Two people carry a 42 kg fire bowl, cold, by one handle each, in work gloves. That is 210 N a handle; allow 420 N for a jolt. We need 800 a year.

Measure from the rim's top edge, down the wall, and from the handle's middle. The wall's outer face has a radius of 395 mm at the rim and leans inward at 12 degrees going down; it is straight for 115 mm. A band 40 mm wide and 5 mm thick covers its top. Four 8 mm round-head rivets (head 14 mm across, 4.8 mm high) hold the handle: two at ±8 degrees, 20 mm down, through the band, and two at ±6 degrees, 82 mm down. Another rivet with a 24 mm washer sits in the band at the handle's middle, so keep off it. The wall is drilled through your holes. Expect rain and about 200 °C.

The back has to follow a cone with a 5 mm step in it, which is awkward to form from bar. Sand casting gives that shape directly, and 800 a year pays for a pattern. Ductile iron stands the riveting and the jolts.

The grip is a 20 mm round arch, 110 mm wide inside and rising 85 mm clear above the rim, for a gloved hand. Taken as a plain beam, 420 × 130 / 4 / 785 gives only 17 MPa, so the hand sets the thickness.

The arch leans with the wall, which keeps the parting flat; the pads have 3 degrees of draft. Each pad has a 46 mm lobe over the band and a 38 mm lobe below, joined by a waist, and leaves the middle rivet free. Flat seats, each square to the wall at its own rivet, let the heads sit down fully. The 8.4 mm holes then guide the drill.

CAD program (OpenSCAD, mm):

```openscad
// Handle. Its origin is at its middle, 20 mm down the wall from the rim's top edge and 5 mm off the wall's outer face: z out of the wall, y up along it.

$fn = 96;

BOWL_D = 800;  // over the band
RIM_Z = 445;
SHEET = 3;
WALL_LEAN = 12;  // of the straight wall, from upright
WALL_L = 115;
BAND_W = 40;
BAND_T = 5;
RIVET_HOLE = 8.4;
RIVET_HEAD_H = 4.8;
HANDLE_D = 20;
HANDLE_R = 65;
HANDLE_RISE = 115;  // of the arch over the upper rivets
HANDLE_TUCK = 12;  // lean of its straight ends
HANDLE_ROOT = 35;  // length of its straight ends
HANDLE_PARTING = 5;  // off the wall; the arch leans with the wall, so that the parting is flat
HANDLE_DRAFT = 3;
HANDLE_FILLET = 3;
PAD_WAIST = 30;
PAD_BLEND = 28;
PAD_H = 3.5;
PAD_BEVEL = 40;
BOSS_D = 18;
BOSS_H = 6;
SEAT_D = 16;
UPPER_LOBE_D = 46;
LOWER_LOBE_D = 38;
UPPER_SEAT = 16;  // of the rivets' heads, off the wall
LOWER_SEAT = 9;
PAD_RIVETS = [[8, BAND_W / 2, UPPER_SEAT], [6, 82, LOWER_SEAT]];  // degrees from the middle, way down the wall, seat

RIM_R = BOWL_D / 2 - (BAND_T + SHEET) * cos(WALL_LEAN);
eps = 0.01;

// A place on the bowl's outside, so far down from the rim: z out of the wall, y up along it.
module on_wall(angle, down, off = 0) {
    rotate(angle)
        translate([RIM_R, 0, RIM_Z])
            rotate([90 + WALL_LEAN, 0, 90])
                translate([0, -down, SHEET + off])
                    children();
}

// Brings the bowl's frame into the handle's.
module bowl_to_handle() {
    translate([0, BAND_W / 2, -SHEET - HANDLE_PARTING])
        rotate([-90 - WALL_LEAN, 0, 0])
            rotate(-90)
                translate([-RIM_R, 0, -RIM_Z])
                    children();
}

module at_pad_seats() {
    for (rivet = PAD_RIVETS, side = [-1, 1])
        bowl_to_handle()
            on_wall(side * rivet[0], rivet[1], rivet[2])
                children();
}

function wall_point(angle, down, off) =
    let (r = RIM_R + (SHEET + off) * cos(WALL_LEAN) - down * sin(WALL_LEAN))
    [r * cos(angle), r * sin(angle), RIM_Z - (SHEET + off) * sin(WALL_LEAN) - down * cos(WALL_LEAN)];

// A rivet's place on the parting plane.
function seat_xy(rivet) =
    let (p = wall_point(rivet[0], rivet[1], rivet[2]) - wall_point(0, BAND_W / 2, HANDLE_PARTING))
    [p[1], p[0] * sin(WALL_LEAN) + p[2] * cos(WALL_LEAN)];

upper = seat_xy(PAD_RIVETS[0]);
lower = seat_xy(PAD_RIVETS[1]);
along = upper - lower;

// Points of an arc, without its ends if skip is 1.
function arc(centre, r, from, to, skip = 0) =
    let (n = ceil(abs(to - from) * $fn / 360))
    [for (i = [skip : n - skip])
        let (a = from + (to - from) * i / n)
        centre + r * [cos(a), sin(a)]];

// The pad's outline, drawn in by inset; the lower rivet is at the origin, the upper one on +x.
function pad_outline(inset) =
    let (
        upper_r = UPPER_LOBE_D / 2,
        lower_r = LOWER_LOBE_D / 2,
        y = PAD_WAIST / 2 + PAD_BLEND,
        upper_dx = sqrt(pow(upper_r + PAD_BLEND, 2) - y * y),
        lower_dx = sqrt(pow(lower_r + PAD_BLEND, 2) - y * y),
        upper_x = norm(along) - upper_dx,
        upper_a = atan2(y, -upper_dx),
        lower_a = atan2(y, lower_dx),
        blend_r = PAD_BLEND + inset
    )
    concat(
        arc([norm(along), 0], upper_r - inset, -upper_a, upper_a, 1),
        arc([upper_x, y], blend_r, upper_a - 180, -90),
        arc([lower_dx, y], blend_r, -90, lower_a - 180),
        arc([0, 0], lower_r - inset, lower_a, 360 - lower_a, 1),
        arc([lower_dx, -y], blend_r, 180 - lower_a, 90),
        arc([upper_x, -y], blend_r, 90, 180 - upper_a)
    );

// Widest at the parting, with the draft behind it and the bevel in front.
module pad() {
    levels = [
        [-HANDLE_D, HANDLE_D * tan(HANDLE_DRAFT)],
        [0, 0],
        [PAD_H, PAD_H * tan(PAD_BEVEL)]
    ];
    n = len(pad_outline(0));
    translate([lower[0], lower[1], 0])
        rotate(atan2(along[1], along[0]))
            polyhedron(
                points = [for (level = levels) for (p = pad_outline(level[1])) [p[0], p[1], level[0]]],
                faces = concat(
                    [[for (i = [0 : n - 1]) i]],
                    [for (k = [0, 1]) for (i = [0 : n - 1])
                        let (j = (i + 1) % n)
                        [k * n + i, (k + 1) * n + i, (k + 1) * n + j, k * n + j]],
                    [[for (i = [n - 1 : -1 : 0]) 2 * n + i]]
                ),
                convexity = 4
            );
}

module boss() {
    translate([upper[0], upper[1], PAD_H])
        cylinder(h = BOSS_H, r1 = UPPER_LOBE_D / 2 - PAD_H, r2 = BOSS_D / 2);
}

module pads() {
    for (side = [0, 1])
        mirror([side, 0, 0]) {
            pad();
            boss();
        }
}

// The band and the wall, as far round as the handle reaches.
module bowl_side() {
    rotate(-15)
        rotate_extrude(angle = 30, $fn = 720)
            translate([RIM_R, RIM_Z])
                rotate(-WALL_LEAN)
                    offset(r = HANDLE_FILLET, $fn = 96)
                        offset(delta = -HANDLE_FILLET)
                            polygon([
                                [SHEET - HANDLE_D, -WALL_L],
                                [SHEET, -WALL_L],
                                [SHEET, -BAND_W - BAND_T],
                                [SHEET + BAND_T, -BAND_W],
                                [SHEET + BAND_T, 0],
                                [SHEET - HANDLE_D, HANDLE_D]
                            ]);
}

module grip() {
    translate([0, HANDLE_RISE - HANDLE_R, 0]) {
        rotate(-HANDLE_TUCK)
            rotate_extrude(angle = 180 + 2 * HANDLE_TUCK, $fn = 180)
                translate([HANDLE_R, 0])
                    circle(d = HANDLE_D, $fn = 96);
        for (side = [0, 1])
            mirror([side, 0, 0])
                rotate(-HANDLE_TUCK)
                    translate([HANDLE_R, eps, 0])
                        rotate([90, 0, 0])
                            cylinder(h = HANDLE_ROOT + eps, d = HANDLE_D);
    }
}

// Parted at z = 0; its back follows the band and the wall.
module handle_casting() {
    difference() {
        union() {
            pads();
            grip();
        }
        bowl_to_handle() bowl_side();
        at_pad_seats()
            cylinder(h = RIVET_HEAD_H, r1 = SEAT_D / 2, r2 = SEAT_D);
    }
}

module handle() {
    difference() {
        handle_casting();
        // rivet holes
        at_pad_seats()
            translate([0, 0, -HANDLE_D])
                cylinder(h = HANDLE_D + eps, d = RIVET_HOLE);
    }
}

handle();
```
